In each phase of a 63 kVA oil transformer, the 6 kV winding surrounds the 400 V winding. Between them we want a solid barrier, because the oil gap alone is not to be trusted at the 60 kV impulse level.

The inner winding is 156 mm outside; the outer one is 176 mm inside. Both stand on the same axis between two pressboard plates 300 mm apart. Oil must still rise on both sides of the barrier and carry heat away from both windings. Hot oil, about 95 °C at worst, surrounds it for decades. It bears no load but its own weight. Three phases and two transformers a station make 360 pieces a year.

The gap is 10 mm on the radius. I give 3 mm to the barrier and leave the rest to oil: 4 mm over the inner winding and 3 mm under the outer one. Two narrow oil gaps hold more voltage per millimetre than one wide gap, and a thread of fibres in the oil cannot bridge from winding to winding.

So the tube is 164 mm inside, 170 outside and 300 long. It fills the height between the plates, and so covers the windings from end to end.

It is insulating paper wound on a mandrel. Paper soaks up the oil and then insulates through its whole thickness, and many layers mean that a flaw in one is covered by the next. Winding also gives a seamless tube, where a rolled sheet would have a joint for the voltage to follow. One plain mandrel serves all 360.

The model, in CadQuery:

```python
"""Barrier tube."""

import cadquery as cq

LEG_H = 340
COIL_PLATE_T = 20
COIL_H = LEG_H - 2 * COIL_PLATE_T
BARRIER = (170, 164)


def coil_tube(outside, inside):
    return cq.Workplane("XY").circle(outside / 2).circle(inside / 2).extrude(COIL_H)


result = coil_tube(*BARRIER)
```
